Needed: 400 shafts a year for the wrist of a robot arm, each taking the turn of a mitre gear to a spur wheel of 60 teeth, module 1, whose axis is parallel and 46 mm away. From the apex of the mitre gear's cone, that gear fills 8 to 23 mm (bore 10 mm, 3 mm keyway for a 10 mm long key, M4 set screw opposite), sealed bearings of 10 × 22 × 6 mm begin at 23 and 58 mm, a fixed ring with an 18 mm hole lies from 64 to 66 mm, and the wheel's teeth run from 70 to 81 mm in a greased pocket that leaves 35 mm across for this shaft and ends at 83 mm. It runs at about 4,000 rpm either way with 1.9 N m at peak.

At 46 mm between centres, a 60-tooth wheel of module 1 leaves 2×46 - 60 = 32 teeth for this shaft. Their tips lie on 34 mm, which fits the 35 mm pocket.

The teeth are cut into the shaft itself, which saves a joint beside the bearing. They run from 69 to 81 mm and so cover the wheel's full 11 mm. The tooth force is 1.9/0.016 = 119 N, about 119/(11×1×0.36) = 30 MPa at the root. Strength is no issue but wear is, so the teeth of the tempered 42CrMo4 are hardened by induction after hobbing.

From the teeth to the other end the shaft only gets thinner, so both bearings and the mitre gear slide on from there. A 13 mm collar from 64 to 69 mm stops the nearer bearing and passes through the fixed ring with 2.5 mm all round. The 10 mm journal is ground for a light press fit. At the gear's end it has a key seat and, opposite, a flat for the set screw.

The part in CadQuery (millimetres):

```python
"""J6 pinion shaft."""

import math
import cadquery as cq

PRESS = 0.01  # on a bearing's journal; with h6 it gives the fit k6
LEAD_IN = 0.5
GEAR_MODULE = 1
PINION_TEETH = 32
BEVEL_BACK = 22
KEYS = {10: (3, 1.2), 14: (5, 2), 19: (6, 2.5), 22: (6, 2.5)}  # DIN 6885, by shaft: the key's width, and how far it stands out
SHAFT_KEY = 10
FLAT = 0.5
SMALL_BEARING = (10, 22, 6)  # 6900, sealed


def polar(radius, degrees):
    return radius * math.cos(math.radians(degrees)), radius * math.sin(math.radians(degrees))


PINION_BEARINGS = (BEVEL_BACK + 1, 58)  # from the apex
PINION_FACE = (69, 81)
BEVEL_SPIGOT = PINION_BEARINGS[1] + SMALL_BEARING[2]
JOURNAL, COLLAR, BEVEL_NOSE = SMALL_BEARING[0], 13, 10
BACKLASH = 0.06


def spur_teeth(plane, teeth):
    """Adds the outline of a 20 degree involute gear, with a tooth on +x."""
    pitch_r, angle = GEAR_MODULE * teeth / 2, math.radians(20)
    base, root, tip = pitch_r * math.cos(angle), pitch_r - 1.25 * GEAR_MODULE, pitch_r + GEAR_MODULE

    def half(r):
        roll = math.acos(min(base / r, 1))
        return math.degrees((math.pi * GEAR_MODULE / 2 - BACKLASH) / (2 * pitch_r) + math.tan(angle) - angle - math.tan(roll) + roll)

    radii = (root, pitch_r, tip + 0.1)
    wire = plane.moveTo(*polar(root, -half(root)))
    for k in range(teeth):
        middle, following = 360 * k / teeth, 360 * (k + 1) / teeth
        rising, falling = [polar(r, middle - half(r)) for r in radii], [polar(r, middle + half(r)) for r in radii[::-1]]
        wire = (
            wire.threePointArc(rising[1], rising[2])
            .lineTo(*falling[0])
            .threePointArc(falling[1], falling[2])
            .lineTo(*polar(root, following - half(root)))
        )
    return wire.close()


def gash(teeth, z0, z1):
    """The gaps of a spur gear, to cut into its blank."""
    return spur_teeth(cq.Workplane("XY", origin=(0, 0, z0)).circle(GEAR_MODULE * teeth), teeth).extrude(z1 - z0)


journal_r = (JOURNAL + PRESS) / 2
tip_r = GEAR_MODULE * (PINION_TEETH + 2) / 2
blank = (
    cq.Workplane("XZ")
    .polyline([
        (0, BEVEL_NOSE),
        (journal_r - LEAD_IN, BEVEL_NOSE),
        (journal_r, BEVEL_NOSE + LEAD_IN),
        (journal_r, BEVEL_SPIGOT),
        (COLLAR / 2, BEVEL_SPIGOT),
        (COLLAR / 2, PINION_FACE[0]),
        (tip_r - LEAD_IN, PINION_FACE[0]),
        (tip_r, PINION_FACE[0] + LEAD_IN),
        (tip_r, PINION_FACE[1] - LEAD_IN),
        (tip_r - LEAD_IN, PINION_FACE[1]),
        (0, PINION_FACE[1]),
    ])
    .close()
    .revolve(360, (0, 0), (0, 1))
)

# The key carries the torque; the set screw, on its flat, keeps the hub in place.
flat = cq.Workplane("XY", origin=(JOURNAL - FLAT, 0, BEVEL_NOSE)).box(
    JOURNAL, JOURNAL, BEVEL_BACK - BEVEL_NOSE, centered=(True, True, False)
)
key_width, key_proud = KEYS[JOURNAL]
keyseat = (
    cq.Workplane("YZ", origin=(key_width - key_proud - JOURNAL / 2, 0, (BEVEL_NOSE + BEVEL_BACK) / 2 + 0.5))
    .slot2D(SHAFT_KEY, key_width, 90)
    .extrude(-JOURNAL / 2)
)

shaft = blank.cut(flat).cut(keyseat).cut(gash(PINION_TEETH, *PINION_FACE))

result = shaft
```
